This part carries gas from a 6.35 × 0.89 mm tube to a sealing gland in a high-purity line. Distances run inward from its tube-end mouth.

- The tube stops at 7.8 mm.
- A loose ferrule with a 7.3 mm nose and 12° flank first touches at 1.5 mm. It must close onto the tube over about 1.2 mm of travel.
- A 7/16-20 UNF nut with a 9.9 mm core pushes the ferrule with about 13 kN. Its mouth starts at 5.3 mm and ends at 7.2 mm; its thread's inner end comes to 0.1 mm.
- A captive nut, bored 9.1 mm and opening to 10.1 mm at its rear, slides behind and must stop at 16.7 mm.
- The gland's 316L stub, 7.9 mm outside and 4.6 mm inside, joins permanently at 27.4 mm.
- A spanner holds the part during tightening.
- Gas reaches 351 bar, with vacuum and 200 °C bakes. Bore finish: Ra 0.4 µm.
- 4,000 a year.

The joint to a 316L stub must be permanent, and high-purity gas allows no crevice, so I use 316L too and butt weld it without filler. The shank copies the stub, 7.9 by 4.6 mm.

The part is turned from drawn 12.7 mm hexagon bar, whose flats take the spanner. The hexagon starts at 10.7 mm, clear of the tube nut, and its rear face at 16.7 mm stops the captive nut.

The ferrule nose must close 0.425 mm a side over 1.2 mm, which gives a cone of 20° a side. It runs from 8.4 mm at the mouth to a 6.45 mm socket. Cone, socket and thread are cut in one chucking so that they run true.

A plain 9.5 mm lead enters the nut's core. A 9.2 mm neck gives the thread tool its run-out. The wall there is at least 1.37 mm, and hoop stress at 351 bar is at most 103 MPa against 310 MPa yield. Electropolishing gives the bore finish.

The model, in build123d:

```python
"""Body. Mouth of the cone at z = 0, weld end on top."""

from math import cos, radians, tan
from build123d import *

def slope(degrees):
    return tan(radians(degrees))


LENGTH = 49.3  # tube nut's face, finger tight, to the bead
BORE = 4.6
SHANK_D = 7.9
TUBE_FIT = 6.45  # socket and ferrules, for 1/4 inch (6.35) tube
TUBE_DEPTH = 15.2  # tube nut's face to the tube stop
EDGE = 0.2
GLAND_L = 14.5  # tip to the weld, with 6.2 of plain stub for the weld head's collet
TUBE_THREAD = 11.11
BODY_AF, BODY_FACE_D, BODY_BEVEL = 12.7, 12.0, 15
BODY_HEX_Z, BODY_HEX_END = 10.7, 16.7
BODY_THREAD_END = 7.6
NECK_D, NECK_FILLET = 9.2, 0.6
SHANK_FILLET = 0.5
NOSE_D, NOSE_L = 9.5, 0.3  # plain lead at the thread's root diameter
CONE_D, CONE_ANGLE, CONE_EDGE = 8.4, 20, 0.1
SOCKET_L = 7.8
BODY_X = TUBE_DEPTH - SOCKET_L
WELD_X = LENGTH - GLAND_L
BODY_L = WELD_X - BODY_X


def bevel(flats, d, z, angle):
    """(diameter, z) steps from d out past a hexagon's corners; a negative angle falls."""
    beyond = flats / cos(radians(30)) + EDGE
    return [(d, z), (beyond, z + (beyond - d) / 2 * slope(angle))]


def half_section(steps):
    """Outline between the axis and a run of (diameter, z) steps."""
    return [(0, steps[0][1]), *[(d / 2, z) for d, z in steps], (0, steps[-1][1])]


def corner(sketch, d, z):
    return sketch.vertices().sort_by_distance((d / 2, z, 0))[0]


BODY_NIPPLE = [(NOSE_D, 0), (NOSE_D, NOSE_L), (TUBE_THREAD, NOSE_L + (TUBE_THREAD - NOSE_D) / 2),
               (TUBE_THREAD, BODY_THREAD_END - (TUBE_THREAD - NECK_D) / 2), (NECK_D, BODY_THREAD_END)]
CONE_LIP_D = CONE_D - 2 * CONE_EDGE * slope(CONE_ANGLE)
BODY_PORT = [(CONE_LIP_D + 2 * CONE_EDGE, 0), (CONE_LIP_D, CONE_EDGE),
             (TUBE_FIT, (CONE_D - TUBE_FIT) / 2 / slope(CONE_ANGLE)), (TUBE_FIT, SOCKET_L), (BORE, SOCKET_L)]

with BuildPart() as body:
    with BuildSketch():
        RegularPolygon(BODY_AF / 2, 6, major_radius=False)
    extrude(amount=BODY_L)
    with BuildSketch(Plane.XZ) as outside:  # nose, thread, neck, hexagon and shank
        Polygon(*half_section([
            *BODY_NIPPLE, (NECK_D, BODY_HEX_Z),
            *bevel(BODY_AF, BODY_FACE_D, BODY_HEX_Z, BODY_BEVEL),
            *bevel(BODY_AF, BODY_FACE_D, BODY_HEX_END, -BODY_BEVEL)[::-1],
            (SHANK_D, BODY_HEX_END), (SHANK_D, BODY_L)]), align=None)
        fillet(corner(outside, NECK_D, BODY_HEX_Z), NECK_FILLET)
        fillet(corner(outside, SHANK_D, BODY_HEX_END), SHANK_FILLET)
    revolve(axis=Axis.Z, mode=Mode.INTERSECT)
    with BuildSketch(Plane.XZ):  # cone, socket and tube stop
        Polygon(*half_section(BODY_PORT), align=None)
    revolve(axis=Axis.Z, mode=Mode.SUBTRACT)
    Hole(BORE / 2)

result = body.part
```
